A small delivery vehicle needs an arm over each wheel to hold the plastic liner of the wheel arch. The arm stands out from the flat outer face of a steel frame rail, 60 mm high. The liner's flat top is 3 mm thick and lies against the arm's underside, 35 mm below the rail's top edge; two 4.2 mm tapping screws come up through it, 25 and 70 mm from the rail's face. A sheet flange slopes down above the arm: at 15 mm below the rail's top it leaves 87 mm of room from the rail. Reckon with 3 kg of liner and packed mud at 3 g, so 90 N, in constant spray and salt. We need 2,000 a year.

At the arm's outer end the flange leaves about 22 mm above the liner, so a 20 × 20 × 2 square tube in S235 fits under it. It is sawn square at 84 mm and welded to the rail. That leaves 3 mm before the flange and 14 mm of metal beyond the outer screw.

With 90 N acting 50 mm out, the root sees 4.5 Nm. With its rounded corners the tube has a section modulus of about 725 mm³, so the stress is about 6 MPa, and strength decides nothing here. The wall is there for the screws: two 3.3 mm pilot holes in the underside let the tapping screws cut their own thread in 2 mm of steel, without nuts that nobody could reach.

The holes go through the lower wall only. The outer end stays open, so water runs out. The arm is powder coated together with the welded frame. Powder hardly gets further into the tube than its own width, so the inside, where the screws bite, stays bare steel: it needs cavity wax, sprayed in through the open end after coating and before the liner goes on.

CAD program (build123d, mm):

```python
"""Outrigger. The origin is the middle of the tube; x points away from the rail, whose face lies at x = -42, and z points up, with the rail's top edge at z = 25.
RAIL_X and LINER_SCREWS are measured from the middle of the vehicle."""

from build123d import *

PILOT = 3.3
RAIL = (40, 60, 3)
STAY = (20, 20, 2)
RAIL_X = 320
LINER_SCREWS = (365, 410)


def drill(diameter, *places, depth=None):
    """Holes in the open part, at places or at (x, y)."""
    with Locations(*places):
        Hole(diameter / 2, depth)


def hollow_section(section, length, radius=None):
    """Square or oblong tube along x: width, height and wall."""
    width, height, wall = section
    radius = 1.5 * wall if radius is None else radius
    with BuildPart(mode=Mode.PRIVATE) as tube:
        with BuildSketch(Plane.YZ):
            if radius:
                RectangleRounded(width, height, radius)
                RectangleRounded(width - 2 * wall, height - 2 * wall, radius - wall, mode=Mode.SUBTRACT)
            else:
                Rectangle(width, height)
                Rectangle(width - 2 * wall, height - 2 * wall, mode=Mode.SUBTRACT)
        extrude(amount=length / 2, both=True)
    return tube.part


def make_outrigger():
    with BuildPart() as stub:
        add(hollow_section(STAY, 84))
        drill(PILOT, *[(x - RAIL_X - RAIL[0] / 2 - 42, 0, -STAY[1] / 2) for x in LINER_SCREWS], depth=5)
    return stub.part


result = make_outrigger(*())
```
